- Purpose: keep dust and water jets (IP65) out of a drone's electronics bay, between its plastic shell and a removable cover.
- The shell's rim is flat and 3 mm wide. The cover's edge is 2.2 mm wide and flush with the rim's outside, except at nose and tail, where it bows out by up to 0.3 mm in the middle.
- Four screws hold the two 2 mm apart.
- Outer outline of the rim, right half, from the drone's centre with the nose toward −y: (33, −148), (46, −126), (98, −96), (101, −36), (101, 36), (86, 103), (39, 130), (31, 147) mm; the left half mirrors it.
- The cover is opened for service; the seal should stay on the shell.
- Outdoor use; 2,000 a year.

Thin plastic edges with only four screws can't squeeze a hard rubber seal evenly, so the gasket is soft closed-cell foam. It is 3 mm thick and is pressed to 2 mm, a third of its height, which leaves something for uneven edges.

One closed ring has no joint to leak. It follows the rim in straight runs, a simple shape for a steel-rule die, and costs no mould.

The strip is 3.2 mm wide and set in 0.2 mm from the outline, so it doesn't stick out, though its edge can be seen in the 2 mm gap. It covers all but the outer 0.2 mm of the cover's edge (0.5 mm in the middle of nose and tail, which leaves 1.7 mm of contact), and overhangs the rim by 0.4 mm inside, where nothing is in its way. An adhesive face keeps it on the shell when the cover comes off.

The part in FreeCAD (millimetres):

```python
"""Canopy gasket."""

import FreeCAD as App
import Part
from FreeCAD import Vector
from math import cos, radians, sin

NOSE_Y, NOSE_HALF, TAIL_Y, TAIL_HALF = 148, 33, 147, 31
SIDE_X, SIDE_HALF = 101, 36
FACET_R, FRONT_FACET, REAR_FACET = 132, (-23, 37), (23, -31)
ARMS = 6
GASKET_T, GASKET_W, GASKET_INSET = 3, 3.2, 0.2  # self-adhesive closed-cell EPDM foam, squeezed by a third


def polygon(points, z=0, inset=0):
    corners = [Vector(x, y, z) for x, y in points]
    face = Part.Face(Part.makePolygon(corners + corners[:1]))
    if inset:
        face = face.makeOffset2D(-inset, join=2)
    return face


def both_sides(half):
    """A closed outline from its half at +X."""
    return [*half, *[(-x, y) for x, y in reversed(half)]]


def facet_point(across, end, radius=FACET_R):
    """A point on the face that looks along a right front (end -1) or rear (end 1) arm."""
    turn = radians(360 / ARMS)
    return radius * cos(turn) + across * sin(turn), end * (radius * sin(turn) - across * cos(turn))


PLAN = both_sides([(NOSE_HALF, -NOSE_Y), *[facet_point(t, -1) for t in FRONT_FACET], (SIDE_X, -SIDE_HALF),
                   (SIDE_X, SIDE_HALF), *[facet_point(t, 1) for t in REAR_FACET], (TAIL_HALF, TAIL_Y)])


def plan(z, inset=0):
    """The body's outline at a height, drawn in from its rim."""
    return polygon(PLAN, z, inset)


outer = plan(0, GASKET_INSET).extrude(Vector(0, 0, GASKET_T))
inner = plan(0, GASKET_INSET + GASKET_W).extrude(Vector(0, 0, GASKET_T))

result = outer.cut(inner)
Part.show(result)
```
